- Lever by which an air cylinder closes one jaw of a sack clamp.
- Datum: the axis of the jaw's shaft, seen from its end, with the clamp's middle to the right.
- Jaw plate: 5 mm steel. Its upper face passes 17.5 mm above the axis and falls 25° to the left. From the point nearest the axis it is flat for 12 mm uphill, where it ends, and 57 mm downhill, where a bend starts.
- Cylinder's pin: 107 mm from the axis, 16° right of vertical with the jaw open and its gripping face upright.
- The pin turns in a spherical bearing, 30 mm outside with a race 10 mm wide, between fork arms 16 mm apart. The fork is 32 mm deep from the pin.
- Force: 3.1 kN at most, with 10 bar in the cylinder. The jaw turns 41°.
- 600 a year.

The fork limits the thickness: 12 mm plate leaves 2 mm on each side and still holds the whole 10 mm race. The horn is laser-cut from S355 and welded to the jaw.

Its foot uses the plate's flat length, from the upper edge to 1 mm short of the bend, 68 mm in all. The pin is 112 mm from the middle of the foot, so 3.1 kN bends it with at most 0.35 kN m, which is 38 MPa on 68 × 12 mm. From the eye the outline sweeps out in one arc to the end of the foot, widening as the bending grows.

The eye has a 21 mm radius, which leaves 6 mm round the bearing and stays clear of the fork's floor. Its hole is cut undersize, then milled and bored for the press fit, since a laser-cut edge is too rough to seat a bearing.

CAD program (FreeCAD, mm):

```python
"""Horn."""

import math
import FreeCAD as App
import Part
from FreeCAD import Vector

THICK = 12
CUP_SEAT = 0.035
HORN_BALL_D = 30  # GE16, ISO 12240-1
SHAFT_D = 25
JAW_THICK = 5
JAW_TAIL = 12
JAW_ARM = 61
ARM_SLOPE = 65
JAW_MARGIN = 5
HORN_R, HORN_LEAN, HORN_EYE = 107, 16, 21


def sin(degrees):
    return math.sin(math.radians(degrees))


def cos(degrees):
    return math.cos(math.radians(degrees))


def slant(start, length, angle):
    """The point that lies so far from start, at that angle from the first axis."""
    return start + Vector(length * cos(angle), length * sin(angle), 0)


ARM_WAY = 270 - ARM_SLOPE
ARM_NORMAL = 180 - ARM_SLOPE
JAW_SEAT = slant(Vector(0, 0, 0), (SHAFT_D + JAW_THICK) / 2, ARM_NORMAL)
HORN_PIN = slant(Vector(0, 0, 0), HORN_R, 90 - HORN_LEAN)

face = slant(JAW_SEAT, JAW_THICK / 2, ARM_NORMAL)
heel, toe, crown = slant(face, -JAW_TAIL, ARM_WAY), slant(face, JAW_ARM - JAW_MARGIN, ARM_WAY), slant(HORN_PIN, HORN_EYE, 95)
chin = slant(HORN_PIN, HORN_EYE, -25)

# The back leaves the eye along its tangent; its middle lies halfway between tangent and chord
tangent = Vector(cos(185), sin(185), 0)
chord = toe - crown
way = tangent + chord / chord.Length
back = crown + way * (chord.Length / way.dot(way))

outline = Part.Wire([
    Part.LineSegment(chin, heel).toShape(),
    Part.LineSegment(heel, toe).toShape(),
    Part.Arc(toe, back, crown).toShape(),
    Part.Arc(crown, slant(HORN_PIN, HORN_EYE, 35), chin).toShape(),
])
horn = Part.Face(outline).extrude(Vector(0, 0, THICK))
hole = Part.makeCylinder((HORN_BALL_D - CUP_SEAT) / 2, THICK + 2, HORN_PIN - Vector(0, 0, 1))

result = horn.cut(hole)
Part.show(result)
```
